Design the glossy blue cap on top of a toy robot's head. It is trim, with no lamp behind it. The head is made of a front and a rear shell that meet on a plane across the head. Datum: that plane, the head's centreline and the recess floor.

- Recess in plan: 19.8 mm wide at the seam, running 18.6 mm forward to a blunt point and 12.4 mm back to a flatter end. Its rim is about 4 mm above the floor at the sides.
- At the floor, a groove 1.6 mm high reaches 11.4 mm out from the centreline on each side, and 6.2 mm ahead of and behind the seam.
- The top should crown over the rim and stay within 8 mm of the floor.
- A child must not be able to pick it out once the shells are closed.
- No added work on the line beyond laying it in.
- 200,000 pieces a year.

The groove on both sides of the seam offers a way to hold the lens without cement. I give it a flange 22.4 mm wide, 12 mm long and 1.2 mm thick. It lies in one shell, and the other closes over it. The groove leaves 0.2 mm at each end and 0.4 mm in height, so the lens never holds the shells apart.

Above the flange the outline follows the recess with 0.1 mm of clearance. The top is a smooth dome, highest near the seam at 6.4 mm above the lens's own base, and it falls toward the front point and the back.

The material is clear blue polycarbonate, tough enough for an exposed edge on a toy's head. I hollow the dome from below to a 1.2 mm wall. A solid lens over 6 mm thick would sink as it cooled, and that would show on a glossy face. The gate goes on the flange, where it is hidden.

The part in FreeCAD (millimetres):

```python
"""Crown lens."""

import FreeCAD as App
import Part
from FreeCAD import Vector
import math

S = "smooth"  # an outline runs through this point without a corner
FAR = 45  # higher than any shell
RIB = 1.2
LENS_WALL = 1.2
DRAFT = 1.0
CROWN = ([(9.9, 0), (9.6, 6, S), (8, 14), (0, 18.6)], [(9.9, 0), (9.7, 6, S), (8.6, 11.4), (0, 12.4)])
CROWN_FLANGE = (11.2, 6)  # half its width and depth; the head's halves trap it
CROWN_DOME = [(-20, 10, 1.2), (-15, 12.4, 3.5), (-9, 13.4, 5.3), (-1, 14, 6.4), (7, 13.6, 5.2), (13.6, 11.6, 2.4)]
FULL = 0.6  # how full the arch is (0.55 an ellipse, 0.9 nearly square)


def tan(degrees):
    return math.tan(math.radians(degrees))


def sin(degrees):
    return math.sin(math.radians(degrees))


def cos(degrees):
    return math.cos(math.radians(degrees))


def flip(points):
    return [(-p[0], *p[1:]) for p in points]


def both(points):
    """An outline made whole from its right half."""
    return [*points, *flip([p for p in reversed(points) if p[0]])]


def rect(u0, u1, v0, v1):
    return [(u0, v0), (u1, v0), (u1, v1), (u0, v1)]


def running(steps):
    """The running total of the steps, from 0."""
    marks = [0.0]
    for step in steps:
        marks.append(marks[-1] + step)
    return marks


def grown(outline, by):
    """The counterclockwise outline moved outwards, with mitred corners."""
    moved = []
    for k, p in enumerate(outline):
        sides = [(outline[k - 1], p), (p, outline[(k + 1) % len(outline)])]
        (au, av), (bu, bv) = [((b[1] - a[1]) / math.dist(a[:2], b[:2]), (a[0] - b[0]) / math.dist(a[:2], b[:2])) for a, b in sides]
        reach = by / max(1 + au * bu + av * bv, 0.3)
        moved.append((p[0] + (au + bu) * reach, p[1] + (av + bv) * reach, *p[2:]))
    return moved


def contour(outline, spots):
    """Straight edges from corner to corner, and splines through the smooth points."""
    count = len(outline)
    corners = [k for k, p in enumerate(outline) if S not in p]
    edges = []
    for a, b in zip(corners, [*corners[1:], corners[0] + count]):
        run = [k % count for k in range(a, b + 1)]
        points = [spots[k] for k in run]
        if len(run) == 2:
            edges.append(Part.LineSegment(*points).toShape())
        else:
            steps = running([math.dist(outline[i][:2], outline[j][:2]) for i, j in zip(run, run[1:])])
            curve = Part.BSplineCurve()
            curve.interpolate(Points=points, Parameters=steps)
            edges.append(curve.toShape())
    return Part.Wire(edges)


def level(outline, h, grow=0.0):
    return contour(outline, [Vector(p[0], p[1], h) for p in grown(outline, grow)])


def prism(outline, end=FAR, grow=0.0):
    """The outline at the parting, narrowing by the draft on its way to end."""
    return Part.makeLoft([level(outline, 0, grow), level(outline, end, grow - tan(DRAFT) * end)], True, True)


def spaced(rows, count):
    """Rows at even steps, on curves that pass through the given ones and never overshoot them."""
    steps = [math.hypot(b[0] - a[0], max(abs(q - p) for p, q in zip(a[1:], b[1:]))) for a, b in zip(rows, rows[1:])]
    rates = [[(q - p) / h for p, q in zip(a, b)] for a, b, h in zip(rows, rows[1:], steps)]
    slopes = [rates[0], *([2 * p * q / (p + q) if p * q > 0 else 0 for p, q in zip(a, b)] for a, b in zip(rates, rates[1:])), rates[-1]]
    marks, out = running(steps), []
    for i in range(count):
        s = marks[-1] * i / (count - 1)
        k = min(sum(m <= s for m in marks), len(steps)) - 1
        t, h = (s - marks[k]) / steps[k], steps[k]
        out.append([(1 + 2 * t) * (1 - t) ** 2 * a + t * (1 - t) ** 2 * h * p + t * t * (3 - 2 * t) * b + t * t * (t - 1) * h * q
            for a, b, p, q in zip(rows[k], rows[k + 1], slopes[k], slopes[k + 1])])
    return out


class Form:
    """A smooth half body on the XY plane, even about x = 0. A row is (v, half width, h): the place along it,
    half its width and its height."""

    LEAN = tan(1.5)

    def __init__(self, rows, sections=18):
        self.sections = sections
        self.rows = spaced(rows, 160)
        self.places = [r[0] for r in self.rows]

    def row(self, v):
        k = min(max(sum(p <= v for p in self.places), 1), len(self.rows) - 1)
        a, b = self.rows[k - 1], self.rows[k]
        t = min(max((v - a[0]) / (b[0] - a[0]), 0), 1)
        return [p + (q - p) * t for p, q in zip(a, b)]

    def offset(self, by):
        """The rows of the surface that lies so far outside this one, as a ball would roll it."""
        first, last, out = self.places[0], self.places[-1], []
        most = max if by > 0 else min
        for r in self.rows[::3]:
            v = first - by + (r[0] - first) * (last - first + 2 * by) / (last - first)
            near = [(self.row(v + by * sin(a)), by * cos(a)) for a in range(-90, 91, 15) if first - 1e-6 <= v + by * sin(a) <= last + 1e-6]
            half, h = most(n[1] + d for n, d in near), most(n[2] + d for n, d in near)
            if half > 0.8 and h > 0.8:
                out.append((v, half, h))
        return out

    @staticmethod
    def arch(row):
        """The four poles (u, h) of the curve from the right edge up to the ridge."""
        _, half, h = row
        inward = min(tan(2) * FULL * h, 0.5 * (1 - FULL) * half)
        return [(half, 0), (half - inward, FULL * h), (FULL * half, h), (0, h)]

    def solid(self, by=0.0):
        rows = spaced(self.offset(by) if by else self.rows, self.sections)
        first, last, wires = rows[0][0], rows[-1][0], []
        for row in rows:
            lean = self.LEAN * (first + last - 2 * row[0]) / (last - first)
            right = [Vector(u, row[0] + lean * h, h) for u, h in self.arch(row)]
            left = [Vector(-p.x, p.y, p.z) for p in right]
            rise, fall = Part.BezierCurve(), Part.BezierCurve()
            rise.setPoles(left)
            fall.setPoles(right[::-1])
            wires.append(Part.Wire([rise.toShape(), fall.toShape(), Part.LineSegment(right[0], left[0]).toShape()]))
        return Part.makeLoft(wires, True, False, False, 8)

    def cut_to(self, outline, by=0.0, grow=0.0):
        """The body, or the one that lies so far outside it, within an outline."""
        return prism(outline, grow=grow).common(self.solid(by))


def crown_form():
    return Form(CROWN_DOME, 10), both([(0, -CROWN[0][-1][1]), *((x, -h, *s) for x, h, *s in CROWN[0][-2:0:-1]), *CROWN[1]])


def crown_skin():
    dome, plan = crown_form()
    width, depth = CROWN_FLANGE
    flange = prism(rect(-width, width, -depth, depth), RIB)
    return dome.cut_to(plan, grow=-0.1).fuse(flange).removeSplitter()


def crown_room():
    dome, plan = crown_form()
    return dome.cut_to(plan, -LENS_WALL, -0.1 - LENS_WALL)


skin = crown_skin()
room = crown_room()

result = skin.cut(room)
Part.show(result)
```
